The 24 V power supply in our chiller can only be screwed from below: it has two M3 threads in its base, 55 apart and just 2 deep, in holes that go 4 deep. Once the tray under it is built in, nobody reaches that side. Find a way to let a technician take the supply out from above.

Datum is the middle of the supply's base, which measures 78 × 51; it weighs 170 g, or 5 N in a shock. The tray has M4 nuts at x ±44.5, y 0, and holes of 8 at x ±27.5, y 0. A relay stands at y 33.5, and the tray's front edge is at y −30. The supply is earthed through its base as well as by wire. Quantity: 1,000 a year.

A plate between supply and tray solves it. The supply is screwed to the plate on the bench, and the plate is screwed to the tray from above, beside the supply.

The M3 threads are only 2 mm deep, so the plate is 3 mm thick: a stock M3 × 5 screw then fills the thread without bottoming. The screw heads hang below the plate, in the tray's 8 mm holes.

The plate is as deep as the supply, 51 mm, and 100 mm long. Ears of 11 mm stand out at both ends, with 4.5 mm holes over the tray's nuts; the M3 holes are 3.4 mm. It stays clear of the relay by 8 mm.

I use flat DC01, laser cut, tumbled to take off the burr so that both faces lie flat, and zinc-plated. Zinc conducts, so the supply's base stays earthed through the plate. For 5 N no bend or rib is needed.

The model, in build123d:

```python
"""Supply carrier. Lets the power supply be unscrewed from above.
Drawn at its place in the chiller: the datum, the middle of the supply's base, lies at PSU_AT."""

from build123d import *

X, Y, Z = Vector(1, 0, 0), Vector(0, 1, 0), Vector(0, 0, 1)
CUT, BOTH = Mode.SUBTRACT, (-1, 1)
THICK = 3
DECK_Z = 348
CLEAR_M4 = 4.5
TRAY_STAND = 12
TRAY_Z = DECK_Z + TRAY_STAND
PSU_AT = Vector(62, 44, TRAY_Z + THICK)
PSU = (78, 51, 28)
PSU_HOLES = 55
CARRIER_EAR = 11


def at(point, z=Z, x=None):
    """A place at a point, with its z axis along z."""
    return Location(Plane(point, x_dir=x or (Y if abs(z.X) > 0.9 else X), z_dir=z))


CARRIER_SCREWS = [at(PSU_AT + X * s * (PSU[0] + CARRIER_EAR) / 2) for s in BOTH]
PSU_SCREWS = [at(PSU_AT + (s * PSU_HOLES / 2, 0, -THICK), -Z) for s in BOTH]


def holes(places, d, depth=12):
    with Locations(*places):
        Cylinder(d / 2, depth, mode=CUT)


with BuildPart() as carrier:
    with BuildSketch(Plane(PSU_AT)):
        RectangleRounded(PSU[0] + 2 * CARRIER_EAR, PSU[1], 4)
    extrude(amount=-THICK)
    holes(PSU_SCREWS, 3.4)
    holes(CARRIER_SCREWS, CLEAR_M4)

result = carrier.part
```
